A mast sheave 88 mm wide turns on this axle between two 12 mm plates, their inner faces 90 mm apart and their holes 25 mm. The sheave has a bronze bush of 25 mm bore and 40 mm length at each end, and its chain pulls with 27 kN, 20 mm from the second plate. The axle goes in from the first plate, which has an M6 thread 20 mm above the axis to stop it turning; a 38 mm cap with a 9 mm hole closes the far end. 120 a year.

The chain's pull lies 26 mm from the middle of one plate and 76 mm from the other. Taken as a point load it bends the axle to 27 x 26 x 76 / 102 = 523 N m, or 343 MPa at 24.95 mm diameter. That calls for tempered 42CrMo4. The running surface is induction-hardened and ground for the bronze bushes.

The shank is 114.5 mm long, 0.5 mm more than the plates span. The cap therefore tightens against the axle and does not squeeze the plates onto the sheave. An M8 thread, 15 mm deep, holds it; hardening stops short of this thread.

The head is 54 mm across and 6 mm thick. It has to be that wide to hold a 6.6 mm hole 20 mm off the axis, through which the M6 screw locks it.

The model, in FreeCAD:

```python
"""Sheave pin."""

import FreeCAD as App
import Part
from FreeCAD import Vector

PITCH = {3: 0.5, 4: 0.7, 5: 0.8, 6: 1, 8: 1.25, 10: 1.5, 12: 1.75, 16: 2, 20: 2.5, 24: 3}
CLEAR = {3: 3.4, 4: 4.5, 5: 5.5, 6: 6.6, 8: 9, 10: 11, 12: 13.5, 16: 17.5}
RUN = 0.05
PIN_D = 25
PIN_HEAD = 6
PIN_PLAY = 0.5
WALL = 12
SHEAVE_W = 88
SHEAVE_PIN_HEAD_D, SHEAVE_PIN_LOCK = 54, 20  # the head's screw lies this far over the pin
CROSSHEAD_W = 108
CLEVIS_W = 60


def turned(profile):
    """Revolves (radius, z) about the Z axis."""
    points = [Vector(r, 0, z) for r, z in profile]
    face = Part.Face(Part.makePolygon(points + points[:1]))
    return face.revolve(Vector(0, 0, 0), Vector(0, 0, 1), 360)


def drill_depth(d, depth):
    return depth + 3 * PITCH[d]


def tapped(d, depth, z):
    """Blind threads under z, with the tap drill's hole and point below them."""
    core, deep = (d - PITCH[d]) / 2, drill_depth(d, depth)
    return turned([(0, z), (d / 2, z), (d / 2, z - depth), (core, z - depth), (core, z - deep), (0, z - deep - 0.6 * core)])


def make_pin(grip, head):  # z = 0 is under the head; an end cap is screwed to its tip
    r = (PIN_D - RUN) / 2
    pin = turned([(0, -PIN_HEAD), (head / 2 - 1, -PIN_HEAD), (head / 2, 1 - PIN_HEAD), (head / 2, 0), (r, 0), (r, grip - 1), (r - 1, grip), (0, grip)])
    return pin.cut(tapped(8, 15, grip))


GRIPS = {"Strut pin": CLEVIS_W, "Sheave pin": SHEAVE_W + 2 * WALL + 2, "Crosshead pin": CROSSHEAD_W + 2 * SHEAVE_W + 3}
grip = GRIPS["Sheave pin"] + PIN_PLAY

blank = make_pin(grip, SHEAVE_PIN_HEAD_D)
pin = blank.cut(Part.makeCylinder(CLEAR[6] / 2, PIN_HEAD, Vector(SHEAVE_PIN_LOCK, 0, -PIN_HEAD)))

result = pin
Part.show(result)
```
